- One of a pair of arms through which a linear actuator turns the shaft of two support legs.
- Datum: the shaft's axis. The shaft is a steel tube of 38.1 mm.
- The shaft must turn through 77°.
- Actuator: 248 mm between pins when closed, 100 mm stroke; its fixed pin lies 282 mm behind and 75 mm above the datum.
- Its moving eye is 26 mm wide, takes a 12 mm pin and sits between the two arms.
- Needed torque: at least 600 N m at the rated 12 kN, anywhere in the travel.
- Limit force: 15 kN, shared by the pair.
- Quantity: 600 a year.

The stroke fixes the length. With the pin 80 mm from the shaft, 77° uses 98 of the 100 mm, and the actuator's arm never falls below 54 mm: 12 kN x 54 mm = 648 N m.

The arm is a flat plate of 6.35 mm S355, laser-cut and welded to the shaft, which passes through a 38.4 mm hole. The outline tapers from a radius of 25.6 mm round the shaft to 14 mm round the pin, as the bending does. Just outside the shaft it is 46 mm wide; 7.5 kN at 61 mm gives about 200 MPa there at the actuator's limit.

The pin hole is 12.3 mm. The pin bears on it with 7,500/(12 x 6.35) = 98 MPa, so it needs no bush for this slow, short movement.

The part in FreeCAD (millimetres):

```python
"""Crank."""

import math
import FreeCAD as App
import Part
from FreeCAD import Vector

LUG_T = 6.35
LEG_TUBE_D = 38.1
CRANK_L = 80
EYE_R = 13
EYE_PIN_D = 12


def polar(r, angle, centre=(0, 0)):
    return Vector(centre[0] + r * math.cos(math.radians(angle)), centre[1] + r * math.sin(math.radians(angle)), 0)


def taut(r1, r2, reach):
    """The face inside a string drawn tight round two circles, at the origin and at reach along x."""
    angle = math.degrees(math.acos((r1 - r2) / reach))
    a, b, c = [polar(r1, t) for t in (angle, 180, -angle)]
    d, e, f = [polar(r2, t, (reach, 0)) for t in (-angle, 0, angle)]
    return Part.Face(Part.Wire([
        Part.Arc(a, b, c).toShape(),
        Part.LineSegment(c, d).toShape(),
        Part.Arc(d, e, f).toShape(),
        Part.LineSegment(f, a).toShape(),
    ]))


tube_d = LEG_TUBE_D
reach = CRANK_L

outline = taut(tube_d / 2 + 6.5, EYE_R + 1, reach)
pin_hole = Part.makeCylinder(EYE_PIN_D / 2 + 0.15, LUG_T, Vector(reach, 0, 0))
tube_hole = Part.makeCylinder((tube_d + 0.3) / 2, LUG_T)

result = outline.extrude(Vector(0, 0, LUG_T)).cut(pin_hole).cut(tube_hole)
Part.show(result)
```
